- Flat side wall of a feed mixer's tub, with the outlet through which feed leaves. 60 a year: a left and a right wall for each of 30 machines.
- Datum: middle of the wall's lower edge, outer face. The face is 1,000 mm wide at the floor and 1,240 at the rim, 1,573 mm up the slope. The walls on either side turn away by about 9°.
- A door 956 wide and 820 high slides up the outer face by 550 mm.
- Upright guides are fixed to the face 481 mm either side of the middle, up to 1,220.
- On the left wall, cylinder guards stand 347 mm either side of the middle.
- On the right wall, a pad of 400 × 160, centred 1,465 up, brings in a cylinder's pull of 11.5 kN.
- Inside: feed of 308 kg/m³ up to the rim, abrasive and acid.

The wall is one flat 6 mm S355 plate, laser cut, so the outlet and all edges come from a single cut.

The outlet is 690 wide, which keeps its edges 2 mm inside the guards, and 550 high, which is all that the door uncovers. The shut door laps it by 133 mm at each side and 270 mm at the top. The upper corners have a radius of 40 mm, so no crack starts there.

Just above the outlet the feed stands 1.02 m deep. Taken as a liquid it presses with 3.1 kPa. Between guides 962 mm apart that gives 0.0031 × 962² / 8 = 359 Nmm per mm of height, or 60 MPa in 6 mm plate.

Four 10 mm holes under the pad take plug welds, which hold the pad's middle as well as its rim. One drawing serves both walls, so on the left these holes have no pad over them and need closing.

The side edges are cut so that the inner corners of neighbouring walls meet and a V stays open outside for the weld.

CAD program (build123d, mm):

```python
"""Side panel, drawn as the left wall in its place on the machine.

x runs rearward from the auger's axis, y to the machine's right, z up from the barn floor.
The middle of the wall's lower edge, on the outer face, lies at (0, -956, 730).
"""

from functools import cache
from math import cos, radians, sin, tan
from build123d import *

FLOOR = 730
RIM = 2300
WALL, WALL_BEND = 6, 10
SIDE_LOW, SIDE_HIGH = (500, 956), (620, 1060)  # ends of the flat side, at the floor and at the rim
FACETS = (81, 66, 48, 32)  # the ways that the corner facets face, from the length of the tub
FACET_LOW, FACET_HIGH = (40, 40, 300, 230), (300, 230, 220, 200)
END_FACETS = ((14, 400), (9, 140))  # the way it faces, and the y at which it ends
WALL_HOLES = [(u, v) for u in (-65, 65) for v in (1428, 1485)]
SIDE_OUTLET = 345
OUTLET_HIGH = 550


def outline(points, radius=0, mode=Mode.ADD):
    """A polygon in the open sketch; a third number rounds that corner."""
    corners = [p[:2] for p in points]
    if sum(a[0] * b[1] - a[1] * b[0] for a, b in zip(corners, corners[1:] + corners[:1])) < 0:
        corners.reverse()
    face = Face(Wire.make_polygon(corners))
    for p in points:
        if r := p[2] if len(p) > 2 else radius:
            face = face.fillet_2d(r, [face.vertices().sort_by_distance((*p[:2], 0))[0]])
    add(face, mode=mode)


def bore(d, places, depth):
    """Holes from each place, down its z."""
    with Locations(*places):
        Cylinder(d / 2, depth, align=(Align.CENTER, Align.CENTER, Align.MAX), mode=Mode.SUBTRACT)


def tub_section(start, lengths, z):
    """The corners of the wall's outer face at one height, anticlockwise from the rear door."""
    quarter = [start]
    for way, length in zip(FACETS, lengths):
        x, y = quarter[-1]
        quarter.append((x + length * sin(radians(way)), y - length * cos(radians(way))))
    for way, end in END_FACETS:
        x, y = quarter[-1]
        quarter.append((x + (y - end) * tan(radians(way)), end))
    half = quarter[-2::-1] + [(-x, y) for x, y in quarter]
    return [Vector(x, y, z) for x, y in half + [(x, -y) for x, y in half[::-1]]]


LOW, HIGH = tub_section(SIDE_LOW, FACET_LOW, FLOOR), tub_section(SIDE_HIGH, FACET_HIGH, RIM)
RIGHT_FACET = 5
LEFT_FACET = 19
REAR_FACET = 25


def facet(k):
    """The outer face of the wall from corner k to the next: x along the floor, y up the wall, z outward."""
    a, b = LOW[k % len(LOW)], LOW[(k + 1) % len(LOW)]
    return Plane((a + b) / 2, x_dir=b - a, z_dir=(b - a).cross(HIGH[k % len(LOW)] - a))


def crease(k, bent, gap):
    """Where the flats end on each side of corner k: at a bend, or at a seam whose inner edges meet."""
    low, high = LOW[k % len(LOW)], HIGH[k % len(LOW)]
    along, before, after = (high - low).normalized(), facet(k - 1).z_dir, facet(k).z_dir
    angle = before.get_angle(after)
    back = (WALL + WALL_BEND * bent) * tan(radians(angle / 2)) + gap * (not bent)
    steps = before.cross(along) * back, along.cross(after) * back
    rise = [-step.Z / along.Z for step in steps]
    return [(low + step + along * (max(rise) if bent else own), high + step + along * (min(rise) if bent else own)) for step, own in zip(steps, rise)], along, angle


def wall_panel(first, last, gap=0.05):
    """The wall from facet first to facet last, folded from one plate."""
    with BuildPart() as part:
        for k in range(first, last + 1):
            inward = facet(k).z_dir * -WALL
            (_, start), _, _ = crease(k, k > first, gap)
            (end, _), along, angle = crease(k + 1, k < last, gap)
            extrude(Face(Wire.make_polygon([*start, *end[::-1]])), WALL, dir=inward)
            if k < last:
                edge = Face(Wire.make_polygon([*end, end[1] + inward, end[0] + inward]))
                revolve(edge, Axis(end[0] - facet(k).z_dir * (WALL + WALL_BEND), along), angle)
    return part.part


LEFT_WALL, RIGHT_WALL, REAR_WALL = (Location(facet(k)) for k in (LEFT_FACET, RIGHT_FACET, REAR_FACET))


def door_panel(k, half):
    with BuildPart() as part:
        add(wall_panel(k, k))
        with BuildSketch(facet(k)):
            outline([(-half, -10), (half, -10), (half, OUTLET_HIGH, 40), (-half, OUTLET_HIGH, 40)])
        extrude(amount=-WALL, mode=Mode.SUBTRACT)
    return part.part


@cache
def make_side_panel():
    with BuildPart() as part:
        add(door_panel(LEFT_FACET, SIDE_OUTLET))
        bore(10, [LEFT_WALL * Pos(*at, 0) for at in WALL_HOLES], WALL)  # for plug welds, where the wall has a cylinder's pad
    return part.part


result = make_side_panel()
```
